The front bearing of a hollow motor rotor has to be held in line with the stator, whose air gap is only 0.5 mm. Both sit in an aluminium housing with a 56 mm bore, which has a shoulder at this part's front face, the datum. The bearing, 47 mm outside and 7 mm wide, lies from 10 to 17 mm; it is inserted from the front and must be free to move 1 mm rearward. A spacer and a 90 N wave spring press on it from the front, held by a circlip of 1.75 mm for a 47 mm bore, which starts at 4.55 mm. The stator's steel stack seats against this part at 31 mm and is earthed through it; its end winding, at 460 V, is potted in a 1 mm insulating cap, 52 mm across, which reaches forward to 21 mm. A 37.6 mm rotor collar turns inside; it begins at 17 mm and stops the bearing's inner ring against the spring. Number per year: 1,000.

Concentricity decides the process: outside and bearing seat are turned in one chucking from 6061-T6 tube. Aluminium matches the housing round it, and the bare metal also earths the stack.

The outside is 55.95 mm, which leaves 0.05 mm on the diameter for glue in the 56 mm bore. The 47 mm seat is open to the front and ends at 18 mm, 1 mm behind the bearing, so the bearing floats against its spring. A lip 1 mm thick limits it; its 44 mm bore clears the rotor collar by 3.2 mm all round.

Behind the lip a skirt runs to 31 mm as the stator's stop. It is bored to 53 mm to pass over the end winding's cap with 0.5 mm to spare, leaving a wall of about 1.5 mm, enough because it only locates the stack. The circlip's groove is 49.5 mm across and 1.85 mm wide.

The part in CadQuery (millimetres):

```python
"""Bearing carrier. The bearing comes out at the front; the skirt passes over the front end turns, and the stator's stack seats on it.

Built from its front face, z = 0, to the rear. The X_ values are places in the whole product, counted from the product's front.
"""

import cadquery as cq

BOND = 0.05
BREAK = 0.3  # broken edge
LEAD_IN = 0.5
SPIGOT_D = 56
RING_GROOVE_W = 1.85
RING_T = 1.75
X_STACK = 272
FRONT_BEARING = (35, 47, 7)
X_FRONT_BEARING = 251
BEARING_FLOAT = 1
WAVE_H = 2.2
SPACER_T = 1.5
X_CARRIER, LIP_BORE, LIP_L, SKIRT_BORE, CARRIER_GROOVE_D = 241, 44, 1, 53, 49.5
X_WAVE = X_FRONT_BEARING - SPACER_T - WAVE_H
X_CARRIER_RING = X_WAVE - RING_T
CARRIER_GROOVE = X_CARRIER_RING - X_CARRIER
CARRIER_LIP = X_FRONT_BEARING + FRONT_BEARING[2] + BEARING_FLOAT - X_CARRIER


def half_section(*outline):
    """The sketch to revolve about z, from the corners (diameter, z) of a turned outline."""
    return cq.Workplane("XZ").polyline([(d / 2, z) for d, z in outline]).close()


end = X_STACK - X_CARRIER
carrier = half_section(
    (FRONT_BEARING[1], 0), (SPIGOT_D - BOND, 0), (SPIGOT_D - BOND, end), (SKIRT_BORE, end), (SKIRT_BORE, CARRIER_LIP + LIP_L),
    (LIP_BORE, CARRIER_LIP + LIP_L), (LIP_BORE, CARRIER_LIP), (FRONT_BEARING[1], CARRIER_LIP),
).revolve(360, (0, 0, 0), (0, 1, 0))
carrier = carrier.faces("<Z").edges(cq.selectors.RadiusNthSelector(0)).chamfer(LEAD_IN)
carrier = carrier.faces("<Z").edges(cq.selectors.RadiusNthSelector(-1)).chamfer(BREAK)
carrier = carrier.cut(
    cq.Workplane("XY", origin=(0, 0, CARRIER_GROOVE)).circle(CARRIER_GROOVE_D / 2).extrude(RING_GROOVE_W)
)

result = carrier
```
